A sack-lifting arm stands on a low, welded steel frame with a foot at each corner. This part closes the frame at its left and right ends.

Datum: the middle of the part's inner face.
- It joins two end rails, 100 mm high, whose flat backs face each other 1,004 mm apart.
- Two cross members, 100 mm high and 48 mm wide, butt square against the inner face, 200 mm each side of the datum.
- It rests on two feet, centred 500 mm each side of the datum.
- Each foot's anchor is tightened from above through a 36 mm hole, centred 22 mm inside the inner face. The socket must pass.
- Load: 1.8 kN at each cross member, up or down, when the arm swings over this side.
- Indoors, on concrete, in cement dust.
- 600 a year.

The part is a beam between two feet with two loads on it. With 1.8 kN acting 300 mm from each foot, it bends with 0.54 kN m.

I take a channel 100 x 48 x 4 in S235, as high as its neighbours, so that the frame is flush above and below. Its section modulus is about 22,900 mm³, which gives 24 MPa.

The channel lies with its web inward and its flanges outward. The cross members then butt against a flat face and can be welded all round. The anchor's hole ends 4 mm short of the web, so a socket passes straight down. Flanges turned inward would cover it.

Both ends are sawn square at 1,004 mm, to meet the backs of the end rails. There are no holes, so the saw is the only machine it needs before welding.

The model, in FreeCAD:

```python
"""Side rail. Its origin is at one end of the inner face, at mid-height, 502 mm from the datum; x runs along the rail, y up and z outward."""

import FreeCAD as App
import Part
from FreeCAD import Vector

CHANNEL_W, CHANNEL_H, CHANNEL_WALL = 100, 48, 4
BASE_D = 1100
RAIL_Y = BASE_D / 2 - CHANNEL_H


def channel_section(w=CHANNEL_W, h=CHANNEL_H, wall=CHANNEL_WALL):
    points = [
        Vector(0, -w / 2, 0),
        Vector(0, w / 2, 0),
        Vector(0, w / 2, h),
        Vector(0, w / 2 - wall, h),
        Vector(0, w / 2 - wall, wall),
        Vector(0, -w / 2 + wall, wall),
        Vector(0, -w / 2 + wall, h),
        Vector(0, -w / 2, h),
    ]
    return Part.Face(Part.makePolygon(points + points[:1]))


rail = channel_section().extrude(Vector(2 * RAIL_Y, 0, 0))

result = rail
Part.show(result)
```
